Design the glowing floor of the slot round a lobby robot. Blue LEDs shine down on it from a circle of 250 mm radius; people see it from all sides.

Datum: the robot's vertical axis, y rearward. The surrounding cover's inner wall is a rounded square, a superellipse of exponent 2.55, 271 mm from the axis at front, rear and sides.

The piece is lowered from above over four 20 mm columns at (±150, −70) and (±140, 120), and over a scanner, 77 mm square, centred at (0, −172). It rests on four 12 mm pillars with M4 threads at (±171, ±156).

A lit wall stands on it. Its two tabs, 14 mm wide, 2 mm thick and 4 mm long, point down at x ±191, with their rear faces at y −104.1; they must be located toward the rear.

Indoors, up to 30 K of temperature change. 300 a year.

It has to scatter light evenly and lie flat on four pillars. Blue opal acrylic, 5 mm thick, does both, and laser cutting gives the whole outline in one pass.

The outer edge follows the cover 1 mm inside its wall. The inner edge is a circle of 205 mm radius, since the outermost columns reach 194 mm. The scanner's front corners reach 214 mm, so in front a bay 270 mm wide opens out to 236 mm, with 10 mm radii at its corners. Under the LEDs the ring stays unbroken.

Acrylic moves with heat: a pillar 231 mm from the axis sees about 0.5 mm over 30 K. The holes are therefore 5.5 mm for M4 screws, 0.75 mm free all round.

Two slots, 14.3 × 5 mm, take the wall's tabs. Their rear flanks lie 0.15 mm behind the tabs and locate them; the spare room is in front.

The model, in build123d:

```python
"""Light ring."""

import functools
import math
from build123d import *

BASE_T = 7.94  # steel base plate; it keeps the centre of mass low
PLATE = 4.76  # deck and body floor
WALL = 3  # formed shells
CLEAR = {3: 3.4, 4: 4.5, 5: 5.5, 6: 6.6}
SKIRT_FULLNESS = 2.55
SKIRT_ROWS = [(42, 208, 238, 3), (43, 214, 243, 3), (46, 221, 249, 3), (52, 228, 255, 3), (62, 237, 260, 3), (80, 248, 263.5, 2.88),
              (110, 260, 266.5, 2.7), (150, 268, 269, 2.6), (190, 271, 271, 2.55), (230, 273, 273, 2.55), (280, 275, 275, 2.55)]
RING_T, RING_GAP, RING_BORE = 5, 1, 205
WELL_R, WELL_HALF = 236, 135  # the dark well round the lidar
BAND_R, BAND_ARC, BAND_FLAT, BAND_CORNER = 239, 112, 4, 19  # lit wall at the back of the slot, on its centre line
BAND_T = 2
BAND_TAB_X = 191
BAND_TAB_L = 14
BAND_PLAY = 0.15
CASTOR_H = 61
DECK_POST = 164
SPACER_L = 25
BASE_TOP = CASTOR_H + BASE_T
DECK_Z = BASE_TOP + DECK_POST
DECK_TOP = DECK_Z + PLATE
RING_Z = DECK_TOP + SPACER_L


def corners(x, y):
    return [(i * x, j * y) for i in (-1, 1) for j in (-1, 1)]


def pair(x, y):
    return [(-x, y), (x, y)]


RING_SPACERS = corners(171, 156)  # the four pillars; 12 mm washers under the rear two's screws also keep the lit wall from moving forward


def oval_point(half, depth, fullness, angle, draft=0):
    c, s = math.cos(angle), math.sin(angle)
    r = (abs(c) ** fullness + abs(s) ** fullness) ** (-1 / fullness)
    return (half - abs(depth * r * s) * math.tan(math.radians(draft))) * r * c, depth * r * s


def inward(net, wall):
    """The net of points one wall inside the given one, whose rows rise and run anticlockwise."""
    def at(i, j):
        return net[min(max(i, 0), len(net) - 1)][min(max(j, 0), len(net[0]) - 1)]

    def along(a, b, c):
        p, q = b - a, c - b
        return p + q if min(p.length, q.length) < 1e-9 else p * (q.length / p.length) + q * (p.length / q.length)

    return [[p - along(at(i, j - 1), p, at(i, j + 1)).cross(along(at(i - 1, j), p, at(i + 1, j))).normalized() * wall
             for j, p in enumerate(row)] for i, row in enumerate(net)]


@functools.cache
def skirt_body(wall=0):
    """The whole tub; with a wall, the room inside it."""
    net = []
    for z, half, back, fullness in SKIRT_ROWS:
        angles = [math.pi * (k / 24 + 0.5) for k in range(-1, 49)]  # once round, and a step beyond each end
        net.append([Vector(*oval_point(half, *((back, fullness) if math.sin(a) > 0 else (half, SKIRT_FULLNESS)), a), z) for a in angles])
    net = [row[1:-1] for row in inward(net, wall)]
    for row in (net[0], net[-1]):
        row[:] = [Vector(p.X, p.Y, row[0].Z) for p in row]
    return Solid.make_loft([Wire([Edge.make_spline(row, periodic=True)]) for row in net])


def holes(*groups):
    """A sketch of round holes from (diameter, centres) groups."""
    with BuildSketch() as sketch:
        for d, centres in groups:
            with Locations(*centres):
                Circle(d / 2)
    return sketch.sketch


BAND_Y = BAND_R * math.cos(math.radians(BAND_ARC)) - BAND_FLAT * math.sin(math.radians(BAND_ARC)) - BAND_CORNER * (1 + math.cos(math.radians(BAND_ARC)))


def at(points, z, frame=Location(), turn=Location()):
    return [frame * Pos(x, y, z) * turn for x, y in points]


edge = section(skirt_body(WALL + RING_GAP), Plane.XY.offset(RING_Z))
with BuildSketch() as well:
    Circle(WELL_R)
    Rectangle(2 * WELL_HALF, WELL_R + 1, align=(Align.CENTER, Align.MAX), mode=Mode.INTERSECT)
    Circle(RING_BORE)
    fillet([v for v in well.vertices() if abs(abs(v.X) - WELL_HALF) < 0.1], 10)
with BuildPart() as ring:
    with BuildSketch():
        add(Pos(0, 0, -RING_Z) * edge)
        add(well.sketch, mode=Mode.SUBTRACT)
        add(holes((CLEAR[5], RING_SPACERS)), mode=Mode.SUBTRACT)
        with Locations(*pair(BAND_TAB_X, BAND_Y + BAND_T / 2 + BAND_PLAY)):  # the band's tabs bear on the rear flanks
            Rectangle(BAND_TAB_L + 2 * BAND_PLAY, RING_T, align=(Align.CENTER, Align.MAX), mode=Mode.SUBTRACT)
    extrude(amount=RING_T)

result = ring.part
```
